- Closes the gap between a cabinet top and a steel beam, in a 600 mm bay. Lifted off by hand.
- Datum: middle of the lower edge, on the face toward the beam.
- Two disc magnets, 25 × 5 mm, at x ±261, 57 mm up. Each has an M4 × 12 countersunk screw and a 5 mm lock nut. Their faces must meet the beam first, at most 1 mm proud. The screw head sits 0.3 mm below the magnet's face.
- Push-on seal along the whole lower edge: grips a lip 1 to 2 mm thick and 10 mm deep, and reaches 5 mm up behind the face.
- Two handles, each on two M4 screws from behind: x ±194 and ±224, 15 mm up. 60 N acts 29 mm out.
- The beam covers everything from 37 mm up, up to at least 86 mm.
- Packed lying on its back, on no screw.
- Openings at most 2 mm.
- 4,000 a year, black.

Magnets 5 mm thick must end up almost flush, so the 1.2 mm DC01 sheet is dished 4.5 mm deep under each, leaving them 0.5 mm proud. The recess floor is about 28.5 mm across and its walls slope at 45°, which a turret punch can emboss in the same setting as the holes and outline. At 4,000 a year that avoids a die for the whole piece.

The face is 599 × 82 mm. Its top edge and ends fold back 12 mm. That stiffens the sheet and just covers the magnet screws, whose tips reach 11.8 mm behind the face, so the panel lies flat on its folds.

The lower edge folds into a plain 10 mm lip for the seal. The end folds start 9 mm up, clear of the seal's channel. Reliefs 1.5 mm wide separate them from the long bends, within the 2 mm limit. All screw holes are 4.5 mm, for M4. Four bends and powder finish it.

The part in FreeCAD (millimetres):

```python
"""Filler panel."""

import FreeCAD as App
import Part
from FreeCAD import Vector

BAY, BAY_PLAY = 600, 1  # cabinet pitch, and the play between neighbours
T = 1.2
BEND_R = 1.2
CORNER_R = 2  # on free corners
ROOF_W = BAY - BAY_PLAY
FILLER_L, FILLER_W = ROOF_W, 82
FOLD = 12  # at both ends; a like fold along the plain edge
LIP = 10  # the flange that carries the seal
END_FOLD_Y, RELIEF_W, RELIEF_L = 9, 1.5, 3.2
MAGNET_SPAN, MAGNET_Y = 522, 57
RECESS_D, RECESS_H = 29, 4.5  # the pole face stands 0.5 proud and meets the beam first
RECESS_R, RECESS_INNER_R = 3, 0.6  # outside and inside each turn of the sheet
MAGNET_D = 25
HANDLE_SPAN, HANDLE_Y = 418, 15
LEG_PITCH = 30
M4_CLEAR = 4.5
BEND_OUT = BEND_R + T
END_FOLD_TO = FILLER_W - BEND_OUT - RELIEF_W


def row(count, pitch):
    return [(i - (count - 1) / 2) * pitch for i in range(count)]


def folded_sheet(points, bends, along):
    """Extrude a closed outline; bends gives arc centres by the index of the arc's first point."""
    edges = []
    for i, (a, b) in enumerate(zip(points, points[1:] + points[:1])):
        if i in bends:
            centre = bends[i]
            outward = (a + b) * 0.5 - centre
            outward.normalize()
            middle = centre + outward * (a - centre).Length
            edges.append(Part.Arc(a, middle, b).toShape())
        else:
            edges.append(Part.LineSegment(a, b).toShape())
    return Part.Face(Part.Wire(edges)).extrude(along)


MAGNETS = [(x, MAGNET_Y) for x in row(2, MAGNET_SPAN)]
HANDLES = [(x, HANDLE_Y) for x in row(2, HANDLE_SPAN)]
LEGS = [(x + dx, y) for x, y in HANDLES for dx in row(2, LEG_PITCH)]

end = FILLER_L / 2
lip_bend = Vector(-end, BEND_OUT, -BEND_OUT)
fold_bend = Vector(-end, FILLER_W - BEND_OUT, -BEND_OUT)
panel = folded_sheet(
    [
        Vector(-end, 0, -LIP),
        Vector(-end, 0, -BEND_OUT),
        Vector(-end, BEND_OUT, 0),
        Vector(-end, FILLER_W - BEND_OUT, 0),
        Vector(-end, FILLER_W, -BEND_OUT),
        Vector(-end, FILLER_W, -FOLD),
        Vector(-end, FILLER_W - T, -FOLD),
        Vector(-end, FILLER_W - T, -BEND_OUT),
        Vector(-end, FILLER_W - BEND_OUT, -T),
        Vector(-end, BEND_OUT, -T),
        Vector(-end, T, -BEND_OUT),
        Vector(-end, T, -LIP),
    ],
    {1: lip_bend, 3: fold_bend, 7: fold_bend, 9: lip_bend},
    Vector(FILLER_L, 0, 0),
)

# End fold between two reliefs; it stops short of the lip to clear the seal's channel
relief = Part.makeBox(
    RELIEF_L,
    END_FOLD_TO - END_FOLD_Y + 2 * RELIEF_W,
    T,
    Vector(end - RELIEF_L, END_FOLD_Y - RELIEF_W, -T),
)
end_bend = Vector(end - BEND_OUT, END_FOLD_TO, -BEND_OUT)
end_fold = folded_sheet(
    [
        Vector(end - RELIEF_L, END_FOLD_TO, 0),
        Vector(end - BEND_OUT, END_FOLD_TO, 0),
        Vector(end, END_FOLD_TO, -BEND_OUT),
        Vector(end, END_FOLD_TO, -FOLD),
        Vector(end - T, END_FOLD_TO, -FOLD),
        Vector(end - T, END_FOLD_TO, -BEND_OUT),
        Vector(end - BEND_OUT, END_FOLD_TO, -T),
        Vector(end - RELIEF_L, END_FOLD_TO, -T),
    ],
    {1: end_bend, 5: end_bend},
    Vector(0, END_FOLD_Y - END_FOLD_TO, 0),
)
origin, x_axis = Vector(0, 0, 0), Vector(1, 0, 0)
panel = panel.cut([relief, relief.mirror(origin, x_axis)])
panel = panel.fuse([end_fold, end_fold.mirror(origin, x_axis)]).removeSplitter()
corners = [
    e
    for e in panel.Edges
    if abs(e.Length - T) < 1e-6
    and abs(e.CenterOfMass.x) > end - T
    and e.CenterOfMass.z < -LIP / 2
]
panel = panel.makeFillet(CORNER_R, corners)

# Dished recesses that sink the magnets almost flush
dishes = [
    Part.makeCone(RECESS_D / 2, RECESS_D / 2 + RECESS_H, RECESS_H, Vector(x, y, -RECESS_H))
    for x, y in MAGNETS
]
panel = panel.fuse([dish.translated(Vector(0, 0, -T)) for dish in dishes]).removeSplitter()
panel = panel.cut(dishes)
for radius, levels in ((RECESS_R, (0, -RECESS_H - T)), (RECESS_INNER_R, (-T, -RECESS_H))):
    turns = [
        e
        for e in panel.Edges
        if isinstance(e.Curve, Part.Circle)
        and e.Curve.Radius > MAGNET_D / 2
        and any(abs(e.Curve.Center.z - z) < 1e-6 for z in levels)
    ]
    panel = panel.makeFillet(radius, turns)

holes = [Part.makeCylinder(M4_CLEAR / 2, FOLD, Vector(x, y, -FOLD)) for x, y in MAGNETS + LEGS]
result = panel.cut(holes)
Part.show(result)
```
